We need 20,000 wheel hubs a year for a small indoor robot car. Each joins a rubber tyre to a gearmotor's shaft.

Take the wheel's mid-plane on the axle as datum. The motor's face is 11.5 mm inboard, with a 4 mm bush standing 0.7 mm out of it. A fixed plastic cover round the motor has an end wall that stands 1.4 mm out of the same face, with a notch about 4.6 mm wide for the bush. The 3 mm steel shaft is round up to 9.5 mm inboard of the datum. From there it has a flat, 2.5 mm across, to its tip at 1.5 mm inboard. The tyre seats on a cylinder of 38 mm diameter, 10 mm wide and centred on the datum. Its lips reach in over both ends of that cylinder, to 28.5 mm diameter.

The motor stalls at 30 mN m. A hand pressing on the car loads the wheel with about 5 N. The wheel is pushed on by hand at assembly and must not work off.

A press fit on the D-shaft needs no screw, and ABS is tough enough to take it. At 20,000 a year the hub is injection moulded with a straight pull.

The rim is about 1.5 mm thick and open inboard, closed by a 1.5 mm web at the outer face. Six ribs, 1 mm thick and 6 mm deep, tie rim to boss.

The boss reaches inboard to 9.5 mm, so the bore takes the full 8 mm of flat and still clears the motor's bush by 1.3 mm. The boss is wider than the notch in the motor's cover, and turns 0.6 mm clear of the cover's wall, so it can't grow longer by more than that. The bore has 0.04 mm of play on diameter. Two small ribs opposite the flat stand 0.1 mm into the shaft's circle; they crush on assembly and push the shaft against its flat, which takes up moulding tolerance. A cone at the mouth leads the shaft in. A 3.4 mm eye cores the boss from outside, so there is no thick lump to sink.

CAD program (FreeCAD, mm):

```python
"""Hub."""

import math

import FreeCAD as App
import Part
from FreeCAD import Vector

draft_angle = 1
tyre_w = 17
tyre_mouth = 3.5
hub_d, hub_w, hub_wall = 38, tyre_w - 2 * tyre_mouth, 1.5  # rim inside the tyre
hub_boss_d, hub_eye_d, hub_ribs, hub_rib_t, hub_rib_h = 6.4, 3.4, 6, 1, 6
hub_play, crush_r, crush, crush_l, crush_angle = 0.04, 0.3, 0.1, 5, 120
wheel_x = 43
shaft_d, shaft_flat, shaft_l, shaft_round = 3, 2.5, 10, 2
motor_face_x = 31.5


def d_section(d, flat, z):
    """The section of a D-shaft, its flat toward +x."""
    x = flat - d / 2
    y = math.sqrt((d / 2) ** 2 - x ** 2)
    low, high = Vector(x, -y, z), Vector(x, y, z)
    arc = Part.Arc(high, Vector(-d / 2, 0, z), low)
    return Part.Face(Part.Wire([arc.toShape(), Part.LineSegment(low, high).toShape()]))


def rib_section(inset, z):
    """The outline of the rib along +x, drawn in by inset."""
    x, length, width = hub_d / 4 + 0.7, hub_d / 2 - 3.2, hub_rib_t + 0.1
    dx, dy = length / 2 - inset, width / 2 - inset
    return Part.makePolygon([Vector(x - dx, -dy, z), Vector(x + dx, -dy, z), Vector(x + dx, dy, z),
                             Vector(x - dx, dy, z), Vector(x - dx, -dy, z)])


face, web = hub_w / 2, hub_w / 2 - hub_wall
mouth, floor = motor_face_x + shaft_round - wheel_x, motor_face_x + shaft_l - wheel_x
axis = Vector(0, 0, 1)

# rim, face, and a boss that is cored from the face
r, boss, eye = hub_d / 2, hub_boss_d / 2, hub_eye_d / 2
points = [(0, mouth), (boss - 0.25, mouth), (boss, web), (r - hub_wall - 0.1, web), (r - hub_wall + 0.1, -face), (r, -face), (r - 0.12, face - 0.5), (r - 0.6, face),
          (eye, face), (eye - 0.12, floor + hub_wall), (0, floor + hub_wall)]
section = Part.Face(Part.makePolygon([Vector(x, 0, z) for x, z in points + points[:1]]))
hub = section.revolve(Vector(0, 0, 0), axis, 360)
hub = hub.makeFillet(0.5, [e for e in hub.Edges if abs(e.BoundBox.ZMin - web) < 0.01 and abs(e.BoundBox.ZMax - web) < 0.01])

inset = hub_rib_h * math.tan(math.radians(draft_angle / 2))
rib = Part.makeLoft([rib_section(0, web), rib_section(inset, web - hub_rib_h)], True, True)
ribs = [rib.rotated(Vector(0, 0, 0), axis, i * 360 / hub_ribs) for i in range(hub_ribs)]
hub = hub.multiFuse(ribs).removeSplitter()

# where the rib sides meet the boss, the web and the rim
rib_edges = []
for e in hub.Edges:
    c = e.CenterOfMass
    if (web - hub_rib_h + 0.1 < c.z < web + 0.1 and eye + 0.3 < math.hypot(c.x, c.y) < r - 0.5
            and not isinstance(e.Curve, Part.Circle)):
        rib_edges.append(e)
hub = hub.makeFillet(0.3, rib_edges)

# 3 mm D-shaft, pressed in to the floor
shaft = d_section(shaft_d + hub_play, shaft_flat + hub_play / 2, mouth).extrude(Vector(0, 0, floor - mouth))
hub = hub.cut(shaft)

# two crush ribs hold the shaft against its flat
crush_ribs = []
for angle in (crush_angle, 360 - crush_angle):
    a = math.radians(angle)
    d = shaft_d / 2 + crush_r - crush
    x, y = d * math.cos(a), d * math.sin(a)
    crush_ribs.append(Part.makeCylinder(crush_r, crush_l, Vector(x, y, floor - crush_l)))
    crush_ribs.append(Part.makeCone(crush_r / 4, crush_r, 1, Vector(x, y, floor - crush_l - 1)))
hub = hub.multiFuse(crush_ribs).removeSplitter()

hub = hub.cut(Part.makeCone(shaft_d / 2 + 0.3, shaft_d / 2 - 0.6, 0.9, Vector(0, 0, mouth)))

result = hub
Part.show(result)
```
